The traverse rack needs a seat on top of a welded box beam. Two seats in line carry seven racks, so we need 120 a year.

Each rack is 999 mm long and 29 x 29 mm, with eight M8 screws at 124.9 mm pitch. The screw line lies 17 mm behind the pitch line, and the tooth roots 3.75 mm behind it. There is 20 mm of rack under each screw head, and the screws are 35 mm long. The rack's underside must sit 19.5 mm above the beam's top, level with the rail seats alongside, and welding will have distorted the beam by then.

The pinion hangs 2.5 mm below the rack's underside, and its tips reach 3 mm past the pitch line. The drive pushes along the rack with up to 9.7 kN.

Welding comes first and accuracy after it. I use 25 x 22 mm flat bar in S235, sawn to 3,497 mm and welded on. It is then milled down by 2.5 mm to the 19.5 mm seat, in the same setting as the rail seats.

The bar is centred on the screw line, so its front edge lies 4.5 mm behind the pitch line. That supports the rack almost to its tooth roots and still clears the overhanging pinion by 1.5 mm.

Twenty-eight M8 threads go through at the rack's own pitch. The screws reach 15 mm into them, nearly two diameters. Eight screws at 16 kN preload hold one rack with about 19 kN of friction (factor 0.15), against 9.7 kN.

Each bar is three and a half racks long, so the fourth rack bridges the joint between the two.

CAD program (build123d, mm):

```python
"""Rack pad, as milled. The origin is on the screw line, 11 mm above the beam's top."""

import math
from build123d import *

SEAT_STOCK = 2.5


def flat_bar(w, h):
    return {"type": "rect", "w": w, "h": h}


def row(count, pitch):
    return [(k - (count - 1) / 2) * pitch for k in range(count)]


def grid(xs, ys):
    return [(x, y) for x in xs for y in ys]


X_PADS = 2
RACK_PAD = flat_bar(25, 22)
X_RACK = {"module": 3, "teeth": 106, "side": 29, "holes": 8, "back": 9}
X_RACKS = 7


def profile(section, less=0):
    """A stock section across X; less is taken off its top."""
    kind = section["type"]
    with BuildSketch(Plane.YZ) as sketch:
        if kind == "box":
            RectangleRounded(section["w"], section["h"], section["r"])
            offset(amount=-section["wall"], mode=Mode.SUBTRACT)
        elif kind == "rect":
            with Locations((0, -less / 2)):
                Rectangle(section["w"], section["h"] - less)
        elif kind == "channel":
            Rectangle(section["w"], section["h"], align=(Align.CENTER, Align.MIN))
            with Locations((0, section["wall"])):
                Rectangle(section["w"] - 2 * section["wall"], section["h"], align=(Align.CENTER, Align.MIN), mode=Mode.SUBTRACT)
        else:
            Circle(section["d"] / 2)
            if kind == "tube":
                Circle(section["d"] / 2 - section["wall"], mode=Mode.SUBTRACT)
    return sketch.sketch


def bar(section, length, less=0):
    extrude(profile(section, less), amount=length / 2, both=True)


def holes(d, places, depth=None):
    with Locations(*places):
        Hole(d / 2, depth)


def rack_length(rack):
    return rack["teeth"] * math.pi * rack["module"]


def rack_pitch(rack):
    return rack_length(rack) / rack["holes"]


screws = X_RACKS * X_RACK["holes"] // X_PADS
with BuildPart() as pad:
    bar(RACK_PAD, screws * rack_pitch(X_RACK), SEAT_STOCK)
    holes(8, grid(row(screws, rack_pitch(X_RACK)), [0]))

result = pad.part
```
